One core of an antenna's lead must reach a rod that turns, through a still contact on which a bronze ring, 18 mm across, rubs with 140 N. Measured from the pivot axis, the contact lies on a plastic ring face of 13.5 to 18 mm diameter, round a 10.4 mm journal, and a 3.2 mm peg, 12.5 mm below the axis and ending 0.8 mm above that face, is there to hold it against 0.32 N m; the bronze ring starts 0.5 mm above the plastic face. A 5.6 mm screw head sweeps the upper half at 16.5 mm radius, down to level on both sides, and the core's bare wire, under 1.2 mm thick, arrives from the side, below the axis and behind the contact; 60,000 contacts are needed a year for dry rooms.

The contact has to conduct, take solder and slide, so it is stamped from 0.5 mm brass strip and nickel plated against tarnish.

An 18 mm disc with a 10.6 mm bore matches the rubbing ring and clears the journal. A tail 7 mm wide points straight down, away from the sweep of the screw head. Its 3.4 mm hole drops over the peg. The peg's force is 0.32/0.0125 = 26 N, which on 3.2 x 0.5 mm of edge is 16 MPa, low for brass.

The solder eye is 1.2 mm wide and lies 17.5 mm from the axis. That is 8.5 mm beyond the disc's edge, so solder stays off the rubbing face. The inner corners between disc and tail are rounded by 2 mm.

The model, in FreeCAD:

```python
"""Contact tag. Its tail sits on the peg and ends in a solder eye; +y points down from the pivot axis."""

import FreeCAD as App
import Part
from FreeCAD import Vector

JOURNAL_D = 10
PIVOT_PLAY = 0.3
KEY_PLAY = 0.2
CONTACT_BORE = JOURNAL_D + 2 * PIVOT_PLAY
FACE_D = 18
CONTACT_T = 0.5
TAIL_W = 7
PEG_D = 3.2
PEG_AT = 12.5
EYE_D = 1.2
EYE_AT = 17.5


def tailed_ring(t, bore, tail, *holes):
    """A friction face with a tail along y; holes are (distance, diameter), and the tail ends round the last."""
    reach = holes[-1][0]
    left, right = Vector(-tail / 2, reach, 0), Vector(tail / 2, reach, 0)
    end = Part.Arc(right, Vector(0, reach + tail / 2, 0), left).toShape()
    sides = Part.makePolygon([left, Vector(-tail / 2, 0, 0), Vector(tail / 2, 0, 0), right])
    strip = Part.Face(Part.Wire([end] + sides.Edges)).extrude(Vector(0, 0, t))

    ring = Part.makeCylinder(FACE_D / 2, t).fuse(strip).removeSplitter()
    corners = [
        e
        for e in ring.Edges
        if e.BoundBox.ZLength > t / 2 and FACE_D / 4 < e.CenterOfMass.y < FACE_D / 2
    ]
    ring = ring.makeFillet(2, corners)
    for y, d in ((0, bore), *holes):
        ring = ring.cut(Part.makeCylinder(d / 2, t, Vector(0, y, 0)))
    return ring


result = tailed_ring(CONTACT_T, CONTACT_BORE, TAIL_W, (PEG_AT, PEG_D + KEY_PLAY), (EYE_AT, EYE_D))
Part.show(result)
```
